This piece joins a rover's leg to the steering drive of a corner wheel below it. Datum: the drive's top face, on the upright steering axis.

- Drive: 45 mm face, 30 mm pilot standing 2 mm proud, four M4 threads on a 38 mm circle at 45° to the leg, and a 4 mm dowel 19 mm out, square to the leg, on the right as one looks from the axis along the leg, standing 4 mm. Its motor, 29 mm across at the tail, rises 42 mm above the face.
- Leg: square aluminium tube, 28 mm outside, 24 inside, level, its axis 29 mm above the face and its end 34 mm from the steering axis.
- Steering stop: a rim turns with the wheel, 56 mm inside and 76 outside, reaching 5 mm above the face. Its gap is cut to meet a 12 mm wide stop under the leg at ±72°, with up to 30 N m.

The wheel carries up to 245 N, 101 mm to one side of the axis. Sand and dust. We need eight a year.

The wheel's offset twists the leg with 245 x 0.101 = 25 N m, so the grip in the tube matters most. I mill the head from one block of 6061-T6, with a square stub 23.65 mm wide and 30 long. That leaves 0.35 mm for epoxy, and two M5 threads from opposite sides back it up. Over 2,840 mm² of glue, the twist makes about 0.7 MPa.

The seat on the drive is 22 mm thick, bored 30 for pilot and motor. Above it a 47 mm counterbore clears the four screw heads, which reach out to 45 mm, and the motor's tail.

The stop costs no extra piece: a 12 mm wide lug under the arm reaches 34 mm out into the rim's gap. At 30 N m it takes about 970 N on a 6 x 5 mm face, 32 MPa. The round foot beside it is only 45 mm across, which leaves 5.5 mm to the rim.

The part in build123d (millimetres):

```python
"""Leg head. Stands on the steering drive's top face at z = 0, its stub along x."""

import math
from build123d import *

X, Y, Z = Vector(1, 0, 0), Vector(0, 1, 0), Vector(0, 0, 1)
STANDING = (Align.CENTER, Align.CENTER, Align.MIN)
PITCH = {2.5: 0.45, 3: 0.5, 4: 0.7, 5: 0.8, 6: 1.0}  # ISO coarse threads
CLEAR = {2.5: 2.9, 3: 3.4, 4: 4.5, 5: 5.5, 6: 6.6}  # ISO 273 clearance holes
LEAD = 0.5  # lead-in chamfer
RAW = 0.35  # play against a tube as it is drawn


def sind(a):
    return math.sin(math.radians(a))


def cosd(a):
    return math.cos(math.radians(a))


def polar(r, a, z=0):
    return Vector(r * cosd(a), r * sind(a), z)


def circle_of(d, count, z=0, start=0):
    return [polar(d / 2, start + 360 * k / count, z) for k in range(count)]


SLEEVE_D = 45
SLEEVE_PILOT = 30
SLEEVE_PCD = 38
SLEEVE_SCREWS = circle_of(SLEEVE_PCD, 4, 0, 45)
DOWEL_D = 4
DOWEL_SLIP = 4.05
DOWEL_OUT = 4
SLEEVE_DOWEL = X * (SLEEVE_PCD / 2)
LEG_Z = 219
STEER_Z = 190
BOX_ROOM = 47
HEAD_RING_D, HEAD_RING_Z, HEAD_RING_TOP, HEAD_SEAT, HEAD_REACH = 54, 14, 28, 22, 34
STOP_LUG_W = 12
TUBE = 28
TUBE_WALL = 2
STUB, STUB_L, STUB_LEAD, STUB_SCREWS = TUBE - 2 * TUBE_WALL - RAW, 30, 1, (8, 22)


def block(x0, x1, y0, y1, z0, z1, mode=Mode.ADD):
    with Locations(((x0 + x1) / 2, (y0 + y1) / 2, (z0 + z1) / 2)):
        Box(abs(x1 - x0), abs(y1 - y0), abs(z1 - z0), mode=mode)


def post(spots, way, d, length, mode=Mode.ADD):
    with Locations(*[Plane(Vector(s), z_dir=way) for s in spots]):
        Cylinder(d / 2, length, align=STANDING, mode=mode)


def drill(spots, way, d, depth):
    post(spots, way, d, depth, Mode.SUBTRACT)


def funnel(spots, way, mouth, d):
    with Locations(*[Plane(Vector(s), z_dir=way) for s in spots]):
        Cone(mouth / 2, d / 2, (mouth - d) / 2, align=STANDING, mode=Mode.SUBTRACT)


def seat(spot, way, d, depth):
    """A bore with a lead-in."""
    drill([spot], way, d, depth)
    funnel([spot], way, d + 2 * LEAD, d)


def tap(spots, way, m, reach):
    """Blind threads for screws that reach so far in."""
    thread = math.ceil(2 * (reach + 1.5 * PITCH[m]) + 0.2) / 2
    drill(spots, way, m, thread)
    drill(spots, way, m - PITCH[m], thread + 2 * PITCH[m])


def dowel_hole(spots, way, reach=DOWEL_OUT, d=DOWEL_SLIP):
    """Reamed, for a dowel that reaches so far in."""
    drill(spots, way, d, reach + 1.5)
    funnel(spots, way, DOWEL_D + 0.6, d)


def frame(origin, z, x):
    return Plane(Vector(origin), x_dir=x, z_dir=z).location


def arm_points(angle, start, end, width):
    """The corners of a straight arm that leaves the origin at angle."""
    return [tuple(polar(r, angle) + polar(side * width / 2, angle + 90))[:2] for r, side in ((start, -1), (end, -1), (end, 1), (start, 1))]


def stub_end():
    """Along z, from just behind its shoulder."""
    with BuildPart() as end:
        block(-STUB / 2, STUB / 2, -STUB / 2, STUB / 2, -1, STUB_L)
        chamfer(end.edges().group_by(Axis.Z)[-1], STUB_LEAD)
    return end.part


level = LEG_Z - STEER_Z
with BuildPart() as head:
    with BuildSketch() as foot:
        Circle(SLEEVE_D / 2)
        Polygon(*arm_points(0, 0, HEAD_REACH, STOP_LUG_W), align=None)
        fillet([v for v in foot.vertices() if 0 < v.X < HEAD_REACH - 1 and abs(v.Y) > 1], 4.5)
    extrude(amount=HEAD_RING_Z + 1)
    with BuildSketch(Plane.XY.offset(HEAD_RING_Z + 1)) as sketch:
        Circle(HEAD_RING_D / 2)
        Polygon(*arm_points(0, 0, HEAD_REACH, STUB), align=None)
        fillet([v for v in sketch.vertices() if 0 < v.X < HEAD_REACH - 1 and abs(v.Y) > 1], 6.5)
    extrude(amount=TUBE)
    block(-HEAD_RING_D, 18, -HEAD_RING_D, HEAD_RING_D, HEAD_RING_TOP, level + TUBE, Mode.SUBTRACT)
    add(frame((HEAD_REACH, 0, level), X, Z) * stub_end())
    drill([(0, 0, HEAD_SEAT)], Z, BOX_ROOM, TUBE)
    seat((0, 0, 0), Z, SLEEVE_PILOT, HEAD_SEAT)
    drill(SLEEVE_SCREWS, Z, CLEAR[4], HEAD_SEAT)
    dowel_hole([Y * -SLEEVE_DOWEL.X], Z)
    for along, side in zip(STUB_SCREWS, (1, -1)):
        tap([(HEAD_REACH + along, side * STUB / 2, level)], Y * -side, 5, 10)

result = head.part
```
